A robot's wrist swings between two cheeks of a fork. A reducer in one cheek fixes the axis; this part supports the wrist at the other, and the wires of the last motor pass through it.

Measured inward from the cheek's outer face:

- The cheek is 8 mm thick, with a 54 mm hole, four M3 threads on a 62 mm circle and a 72 mm recess round them.
- A sealed bearing, 50×65×7, sits in the wrist from 8.8 to 15.8 mm deep. It may lie some hundredths of a millimetre off the hole's centre, and must not be loaded by that or pushed endwise.
- A plastic liner, 41.6 mm outside with a 55 mm flange, is held by three M3 on 48 mm.

The hand and its load weigh 7.5 kg, 74 N at rest; fast moves add to it. The wrist swings ±120°. Yearly need: 300.

Two centres compete here, the hole's and the bearing's, and only the bearing's may count. The body is therefore 53.6 mm in the 54 mm hole, and the screw holes are 3.8 mm for M3. The stub finds its place in the bearing and is then screwed tight.

It is turned from C45. The liner needs a 42 mm bore and the bearing a 50 mm seat, which leaves a wall of 4 mm; steel keeps that wall three times as stiff as aluminium would. Flange face and bearing seat are turned in one chucking, so they are square to each other.

The seat is drawn at 49.99 mm, a sliding fit. Its shoulder stops 0.3 mm short of the bearing, which can float endwise. The flange, 69 mm across and 3 mm thick, fits the recess and carries the liner's three threads, which run on into the body. The steel is blackened.

The model, in CadQuery:

```python
"""Hollow stub. z = 0 is the cheek's outer face and z points outward, so depths into the cheek are negative. J5 is the axis on which the wrist swings."""

import cadquery as cq

LEAD_IN = 0.5
BEARING_SLIP = 0.01
PITCH = {3: 0.5, 4: 0.7, 5: 0.8, 6: 1, 8: 1.25}
CLEAR = {3: 3.4, 4: 4.5, 5: 5.5, 6: 6.6, 8: 9, 10: 11}
SLEEVE_PCD = 48  # acetal lines each bore in which a harness twists
CHEEK = 62
STUB_FLANGE, STUB_D, STUB_BORE, STUB_PCD, SUPPORT_BEARING = (69, 3), 54, 42, 62, (50, 65, 7)
STUB_FLOAT = 0.4  # the reducer alone sets the J5 axis: the stub centres itself in its bearing before it is screwed tight
BOSS_HALF = 53.2


def turned(profile):
    """Revolves (radius, z) points about z."""
    return cq.Workplane("XZ").polyline(profile).close().revolve(360, (0, 0, 0), (0, 1, 0))


def tapped_hole(d, depth):
    """The thread and the drilled hole under it, down from z = 0."""
    pilot, deep = d - PITCH[d], depth + 3 * PITCH[d]
    return turned([(0, 0), (d / 2, 0), (d / 2, -depth), (pilot / 2, -depth), (pilot / 2, -deep), (0, -deep - 0.3 * pilot)])


c, r, (flange, top), seat = LEAD_IN, (STUB_D - STUB_FLOAT) / 2, STUB_FLANGE, (SUPPORT_BEARING[0] - BEARING_SLIP) / 2
shoulder = BOSS_HALF - CHEEK + 0.3  # the bearing floats: the reducer locates the wrist
nose = shoulder - SUPPORT_BEARING[2] - 0.3

outside = [(seat - c, nose), (seat, nose + c), (seat, shoulder), (r - c, shoulder), (r, shoulder + c), (r, 0), (flange / 2, 0), (flange / 2, top - c), (flange / 2 - c, top)]
inside = [(STUB_BORE / 2 + 1, nose), (STUB_BORE / 2, nose + 1), (STUB_BORE / 2, top - 1), (STUB_BORE / 2 + 1, top)]

ring_holes = (
    cq.Workplane("XY")
    .polarArray(STUB_PCD / 2, 45, 360, 4)
    .circle((CLEAR[3] + STUB_FLOAT) / 2)
    .extrude(top)
)

tap = tapped_hole(3, 6).val()
sleeve_holes = (
    cq.Workplane("XY", origin=(0, 0, top))
    .polarArray(SLEEVE_PCD / 2, 180, 360, 3)
    .eachpoint(lambda loc: tap.moved(loc), True)
)

result = turned(outside + inside[::-1]).cut(ring_holes).cut(sleeve_holes)
```
